Fourteen pouch cells stand in a row in a drone's battery case. Something must fill the spaces between them and at both ends: 15 pieces a battery, 600,000 a year.

- A cell is 13 mm thick, 124 mm wide and 212 mm high, and weighs 740 g. Cells stand 18.4 mm apart, centre to centre.
- At the ends, the space to the case's leaning wall narrows from about 6.7 mm to 4.9 mm downward.
- Datum: the case's floor. Ribs 8 mm high stand on it between the cells.
- Each cell may swell by 1 mm over its life.
- Hold the cells against sideways shocks and vibration, without hard points on the pouches.
- The cells' long edges give off the heat and should stay free.
- The piece is bonded to a cell while the stack is built.

The gap between cells is 18.4 - 13 = 5.4 mm, and it shrinks to 4.4 mm when the cells swell. A rigid spacer would either rattle or crush a pouch, so the pad is foam, 8 mm thick when free.

Fitted, it is squeezed by a third, and by 45% after swelling. At the case's ends it still has 1.3 mm of squeeze at the widest place. The same pad therefore serves all 15 positions.

It measures 110 × 164 mm. That spreads the load over most of the cell's face and leaves 7 mm free at each long edge, where the heat leaves. Mounted 12 mm above the floor, it clears the ribs by 4 mm.

A flat rectangle with 8 mm corner radii can be cut from sheet on a steel-rule die, which is the cheapest tool for this quantity.

The part in OpenSCAD (millimetres):

```openscad
// Cell pad. Squeezed by a third between the pouches, it carries them sideways and takes up their swelling.
//
// Drawn lying flat and free, z through its thickness; in the battery y points up, and the case's floor is at y = -94.

$fn = 96;

CELL_PAD = [8, 110, 164];
radius = 8;

module block(x0, x1, y0, y1, z0, z1, radius) {
    translate([x0, y0, z0])
        linear_extrude(z1 - z0)
            offset(r = radius)
                translate([radius, radius])
                    square([x1 - x0 - 2 * radius, y1 - y0 - 2 * radius]);
}

block(-CELL_PAD[1] / 2, CELL_PAD[1] / 2, -CELL_PAD[2] / 2, CELL_PAD[2] / 2, 0, CELL_PAD[0], radius);
```
